The last piece of a robot arm, on which customers mount tools. z = 0 is the tool face, the arm lies toward −z, and angles count from +x.
- Tools: six M4 screws on a 49 mm circle, the first at 0°, and a pilot 20 mm across, 1.7 mm high. They are changed often.
- Arm: a spigot of 49.96 mm ends at z = −19.5, its shoulder at z = −28.7. Six radial M2.5 threads at z = −23, at 20° and every 60°; a hole for a 2 mm pin, to stand 1.2 mm proud, at 130°. A rubber band 6.5 mm wide covers the screws' heads; it lies in a groove 0.4 mm deep.
- Inside: a 37 mm circuit board on four 12 mm posts with M2 studs, 15.3 mm from the axis, at 38°, 150°, 210° and 322°.
- From the side: two buttons at ±118°, heads 13 mm, stems 12 mm long; one socket at 180°, head 11 mm. All have M8×0.75 threads.
- Peak 25 N m; splashes; 1,000 a year.

Short threads that are used at every tool change decide the material: 7075. The form is a cup, 57 mm across, turned with a ring round it; the ring is then milled away except for the buttons' two bosses.

The side ports sit at z = −12, between the cup's floor at −6.5 and the board at −18.5. Their 8 mm threads begin at z = −8, and one tool hole lies almost over each port. So the M4 holes are flat-bottomed and stop at 7.25 mm, with 6.15 mm of thread. At 25 N m the worst screw pulls 2 × 25 / (6 × 0.0245) = 340 N.

The room inside is 40 mm across, which leaves an 8.5 mm wall for the M4 row. The bosses stand 3 mm proud, so the buttons' stems reach only 0.5 mm past the inner wall and leave the room to the leads. The socket gets a milled flat instead. The rear bore takes the spigot, with six countersunk holes and a slot for the pin.

CAD program (build123d, mm):

```python
"""Tool flange."""

import math
from build123d import *

class Sizes:
    """A set of named sizes."""

    def __init__(self, **sizes):
        self.__dict__.update(sizes)


FOREARM = 210
WRIST = 167
SEAM_5 = 130
SEAM_7 = 115
SLIP = 0.04
LEAD_IN, SEAM_GAP, RUN_GAP = 0.4, 0.6, 0.3
COARSE = {2: 0.4, 2.5: 0.45, 3: 0.5, 4: 0.7, 5: 0.8}  # ISO 261
CLEAR = {2: 2.4, 2.5: 2.9, 3: 3.4, 4: 4.5}  # ISO 273
SUNK_HEAD = 2.24  # ISO 10642, times the thread
SINK = 0.1  # a countersunk head lies this far under its face
PLATE = 7
PILOT = 1
BRIM = 1.5
HOUSING_FLANGE = 3
HOUSING_FRONT = 8
HOUSING_WALL = 1.5
CAM_GAP = 0.5
CAM_SHOULDER = 1.5
FACE_GROOVE = 1.4
END_TURNS = 2
CAM_KEY = 6
SPACER = 4
STAR_T = 1
PRESSURE_T = 0.5
BRAKE_T = STAR_T + PRESSURE_T
CODE_END = 8.7
CODE_T = 1.6
BOARD_T = 1.6
BOARD_GAP = 1.3
LID_SLEEVE = 8.5
BOSS_ANGLES = (78, 215, 335)


def module(**sizes):
    """The sizes of one joint module, with those that follow from them.
    snout: how far the housing carries its shaft seal and front bearing into the flexspline; spacer: from the rotor to the brake."""
    m = Sizes(**sizes)
    m.r, m.step = m.d / 2, 360 / m.screws
    m.roll_seam = PLATE / 2 + m.row
    m.ring_row = m.roll_seam + m.row
    m.pitch_seam = m.ring_row + SPIGOT / 2
    m.dish_r, m.dowel_r = m.bolt_r - 7, m.bolt_r - 4.5
    m.hat_r = m.gear_r + 1 + BRIM
    m.plate_pilot_r, m.housing_pilot_r = m.gear_r + 0.5 + FACE_GROOVE, m.hat_r + FACE_GROOVE
    m.rigid_end, m.teeth_end = PLATE + m.screw + 0.2, PLATE + PILOT + m.teeth
    m.grip_r = m.way / 2 + 1.2
    m.case_r = m.stator_r + HOUSING_WALL
    m.flange_bolt_r = (m.r + m.case_r) / 2
    m.seat = m.gear_end + HOUSING_FLANGE + m.flange_screw + 0.2
    m.track_r = m.neck / 2 - 0.1
    m.snap_at = m.gear_end - m.snout
    m.front = m.snap_at + HOUSING_FRONT
    m.cam_r, m.cam_end = m.neck / 2 - CAM_SHOULDER, m.snap_at - CAM_GAP
    m.rotor_at = m.front + END_TURNS
    m.coils_end = m.rotor_at + m.stack + END_TURNS
    m.star_at = m.rotor_at + m.stack + m.spacer
    m.rear = m.star_at + BRAKE_T + SPACER
    m.hub_r = m.shaft / 2 + 2.5
    m.shaft_end = m.rear + CODE_END - CODE_T - RUN_GAP
    m.board_at = m.rear + CODE_END + BOARD_GAP
    m.lid_at = m.board_at + BOARD_T + LID_SLEEVE
    m.board_r, m.boss_r = m.case_r + 0.5, m.case_r - 2.2
    m.rotor_key_at = m.star_at + BRAKE_T + 1 - m.rotor_key / 2
    m.cam_key_at = m.cam_end - 0.5 - CAM_KEY / 2
    return m


SPIGOT = 9
CLOCK_PIN, CLOCK_LENGTH, CLOCK_PROUD, CLOCK_SLOT = 2, 4, 1.2, 2  # a pin in a module's rim and its slot in the shell
RING_PIN, PLATE_PIN = -1 / 6, 2 / 3  # their places, as shares of the screws' spacing
SMALL = module(name="Small", d=50, row=6, band=6.6, screws=6, ring_screws=6, screw=2.5, screw_length=6, spigot_screw=5, ring_hole=3.6, flange_screw=2, link_screw=2.5, bolt_r=21,
               gear_r=17.5, teeth=6, gear_bolt_r=21.5, gear_end=21, race_r=20.2, roller=2, stator_r=19.5, rotor_r=12.5, stack=13.5, neck=20, shaft=17, core=10, way=7.5, way_at=1.3, grip=1.7,
               snout=1.5, spacer=SPACER, rotor_key=16, torque=(0.2, 0.45), amps=(3.2, 7.2), idle_rpm=3650,
               plug_r=15.5, brake_r=14.5, ratio=81, rated=11, peak=25, speed=225, gear_size=14, gear_torque=(14, 30, 61))
BAND_DEPTH = 0.4
KNUCKLE = Sizes(pitch=SMALL, roll=SMALL, reach=FOREARM - SEAM_5, r=29, seam=3, dome=69, crown=22, full=2.7, blend=18, wall=3, soft=14,
                rows=[(0, 25, 56, -4), (24, 22.5, 62, -1), (43, 21, 44, 0), (65, 28.5, 28.5, 28.5)])
WRIST_TUBE = Sizes(pitch=SMALL, roll=SMALL, reach=SEAM_7, r=29, seam=-KNUCKLE.seam - SEAM_GAP, dome=36, crown=16, full=3.2, blend=9, wall=3.3, soft=11,
                   rows=[(0, 19, 30, -9), (22, 21, 34.5, -8), (36, 20, 31, -6), (51, 26.5, 29, 28.5), (55, 28.5, 28.5, 28.5)])
TOOL_R = WRIST_TUBE.rows[-1][1]
TOOL_PLATE_Z = SEAM_7 + SMALL.roll_seam - WRIST
COLLAR = 23
FLANGE_FLOOR, FLANGE_ROOM_R, FLANGE_BOLT_R, FLANGE_PILOT_R, FLANGE_PILOT = 6.5, 20, 24.5, 10, 2  # six M4 on a 49 mm circle
TOOL_SCREW_R = 15.3
TOOL_SCREW_ANGLES = (38, 150, 210, 322)
BUTTON_Z = -12
BUTTON_ANGLE = 118
STEM = 8
STEM_PITCH = 0.75
BUTTON_BOSS, BUTTON_SEAT_R, BUTTON_BLEND, SOCKET_SEAT_R = 15, 31.5, 3.2, 27.2
PORT_ANGLES, PORT_SEATS = (-BUTTON_ANGLE, BUTTON_ANGLE, 180), (BUTTON_SEAT_R, BUTTON_SEAT_R, SOCKET_SEAT_R)  # blue button, green button, tool socket


def polar(r, angle, z=0):
    return Vector(r * math.cos(math.radians(angle)), r * math.sin(math.radians(angle)), z)


def half_section(points, plane=Plane.XY):
    """The face through points (r, z) that is revolved about the plane's normal."""
    return Face(Wire.make_polygon([plane.from_local_coords((r, 0, z)) for r, z in points]))


def turn(points, plane=Plane.XY, mode=Mode.ADD):
    return revolve(half_section(points, plane), Axis(plane.origin, plane.z_dir), mode=mode)


def broken(points):
    """A turned outline in which each corner marked (r, z, c) has a chamfer c."""
    out = []
    for before, p, after in zip(points[-1:] + points[:-1], points, points[1:] + points[:1]):
        for other in (before, after) if len(p) == 3 else (None,):
            share = p[2] / math.dist(p[:2], other[:2]) if other else 0
            out.append(tuple(v + (w - v) * share for v, w in zip(p[:2], other or p)))
    return out


def band(r0, r1, z0, z1):
    return [(r0, z0), (r1, z0), (r1, z1), (r0, z1)]


def hole(at, along, d, depth, thread=0, pitch=None, sink=0, ream=False, flat=False, blind=False):
    """A hole from "at". With "thread" it is tapped so deep, and d is the thread's size. A blind reamed hole is drilled 1 deeper."""
    pitch = pitch or COARSE.get(d)
    return Sizes(at=Vector(at), along=Vector(along), d=d, depth=depth, thread=thread, pitch=pitch, sink=sink, ream=ream, flat=flat, blind=blind,
                 drill=round(d - pitch, 2 if d < 3 else 1) if thread else round(d - 0.2, 1) if ream else d)


def drill(holes):
    """Cuts the holes from the piece that is being built."""
    cutters = []
    for h in holes:
        mouth = [(h.sink / 2, -0.1), (h.sink / 2, 0), (h.d / 2, (h.sink - h.d) / 2)] if h.sink else [(h.d / 2, -0.1)]
        wall = [(h.d / 2, h.thread), (h.drill / 2, h.thread), (h.drill / 2, h.depth)] if 0 < h.thread < h.depth else [(h.d / 2, h.depth)]
        wall += [(h.drill / 2, h.depth), (h.drill / 2, h.depth + 1)] * h.blind
        plane = Plane(h.at, z_dir=h.along)
        cutters.append(Solid.revolve(half_section([(0, -0.1), *mouth, *wall, (0, wall[-1][1])], plane), 360, Axis(h.at, h.along)))
    add(cutters, mode=Mode.SUBTRACT)


def seen_from(plane, holes):
    return [Sizes(**{**vars(h), "at": plane.from_local_coords(h.at), "along": plane.from_local_coords(h.along) - plane.origin}) for h in holes]


def radial(m, r, z, *sizes, **kind):
    """A module's row of radial holes, in its bearing ring or its output plate."""
    count, first = (m.ring_screws, m.step / 12) if z == -m.ring_row else (m.screws, -m.step / 6)
    return [hole(polar(r, a, z), polar(-1, a), *sizes, **kind) for a in (first + k * 360 / count for k in range(count))]


def clock_hole(m, depth):
    """The hole for the pin that clocks the row of screws at that depth."""
    angle = (RING_PIN if depth == m.ring_row else PLATE_PIN) * m.step
    return hole(polar(m.r, angle, -depth), polar(-1, angle), CLOCK_PIN - 0.02, CLOCK_LENGTH - CLOCK_PROUD + 0.2, ream=True, blind=True)


def clock_slot(m, plane, depth, deep=CLOCK_SLOT):
    """The floor of the slot in a bore, in which that pin slides home."""
    pin = clock_hole(m, depth)
    with BuildSketch(Plane(pin.at, x_dir=-pin.along, z_dir=(0, 0, 1)).offset(1.3 if depth < m.ring_row else -1.3), mode=Mode.PRIVATE) as slot:
        RectangleRounded(2 * deep, CLOCK_PIN + SLIP, CLOCK_PIN / 2)
    return plane.location * slot.sketch


def sunk(size):
    return SUNK_HEAD * size + 2 * SINK


def shell_row(m, r, z):
    """The countersunk holes by which a shell of outer radius r is screwed to a module."""
    return radial(m, r, z, CLEAR[m.screw], r - m.r + 0.5, sink=sunk(m.screw))


def at_bosses(r, angles=BOSS_ANGLES):
    return Locations([Rot(0, 0, a) * Pos(r, 0) for a in angles])


def band_groove(m, r, depth):
    return band(r - BAND_DEPTH, r + 2, -depth - m.band / 2, -depth + m.band / 2)


TOOL_PLANE = Plane((0, 0, TOOL_PLATE_Z), x_dir=(0, 1, 0), z_dir=(0, 0, 1))
FLANGE_PLANE = TOOL_PLANE.offset(COLLAR)
COLLAR_R, FLANGE_RIM_Z = TOOL_R - BAND_DEPTH, FLANGE_PLANE.origin.Z - SMALL.roll_seam + SEAM_GAP / 2


def tool_flange_outline(boss_r=0):
    """With boss_r, it has the ring from which the buttons' bosses are milled."""
    seat, front, back = FLANGE_PLANE.origin.Z + 0.2, BUTTON_Z + BUTTON_BOSS / 2, BUTTON_Z - BUTTON_BOSS / 2
    ring = [(TOOL_R, front), (boss_r, front), (boss_r, back), (TOOL_R, back)] * bool(boss_r)
    return broken([(0, -FLANGE_PILOT), (FLANGE_PILOT_R, -FLANGE_PILOT), (FLANGE_PILOT_R, 0, LEAD_IN), (TOOL_R, 0, 0.6), *ring, (TOOL_R, FLANGE_RIM_Z, 0.5), (SMALL.r, FLANGE_RIM_Z, LEAD_IN),
                   (SMALL.r, seat), (FLANGE_ROOM_R, seat), (FLANGE_ROOM_R, -FLANGE_FLOOR), (0, -FLANGE_FLOOR)])


def button_bosses():
    """The flange's section through the two bosses, which blend into its side."""
    with BuildSketch(Plane.XY.offset(BUTTON_Z), mode=Mode.PRIVATE) as plan:
        Circle(TOOL_R)
        with at_bosses(BUTTON_SEAT_R, PORT_ANGLES[:2]):
            RectangleRounded(BUTTON_BOSS, BUTTON_BOSS, 1, align=(Align.MAX, Align.CENTER))
        fillet([v for v in plan.vertices() if abs(math.hypot(v.X, v.Y) - TOOL_R) < 1e-6 and v.X < 0], BUTTON_BLEND)
        Circle(FLANGE_ROOM_R + 6, mode=Mode.SUBTRACT)
    return plan.sketch


def socket_flat(angle):
    return hole(polar(TOOL_R, angle, BUTTON_Z), polar(-1, angle), BUTTON_BOSS, TOOL_R - SOCKET_SEAT_R, flat=True)


def flange_port(angle, seat):
    """The threaded hole for a button or the socket."""
    depth = seat - FLANGE_ROOM_R + 0.8
    return hole(polar(seat, angle, BUTTON_Z), polar(-1, angle), STEM, depth, thread=depth, pitch=STEM_PITCH)


def tool_flange_holes():
    return Sizes(roll=seen_from(FLANGE_PLANE, shell_row(SMALL, COLLAR_R, -PLATE / 2)),
                 tool=[hole(polar(FLANGE_BOLT_R, 60 * k), (0, 0, -1), 4, 7.25, thread=6.15, flat=True) for k in range(6)],
                 board=[hole(polar(TOOL_SCREW_R, a, -FLANGE_FLOOR), (0, 0, 1), 2, 5.3, thread=4.7) for a in TOOL_SCREW_ANGLES],
                 flat=[socket_flat(PORT_ANGLES[2])], ports=[flange_port(a, seat) for a, seat in zip(PORT_ANGLES, PORT_SEATS)])


with BuildPart() as part:
    turn(tool_flange_outline())
    extrude(button_bosses(), BUTTON_BOSS / 2, both=True)
    turn(band_groove(SMALL, TOOL_R, PLATE / 2), FLANGE_PLANE, mode=Mode.SUBTRACT)
    extrude(clock_slot(SMALL, FLANGE_PLANE, PLATE / 2), -SPIGOT, mode=Mode.SUBTRACT)
    for group in vars(tool_flange_holes()).values():
        drill(group)

result = part.part
```
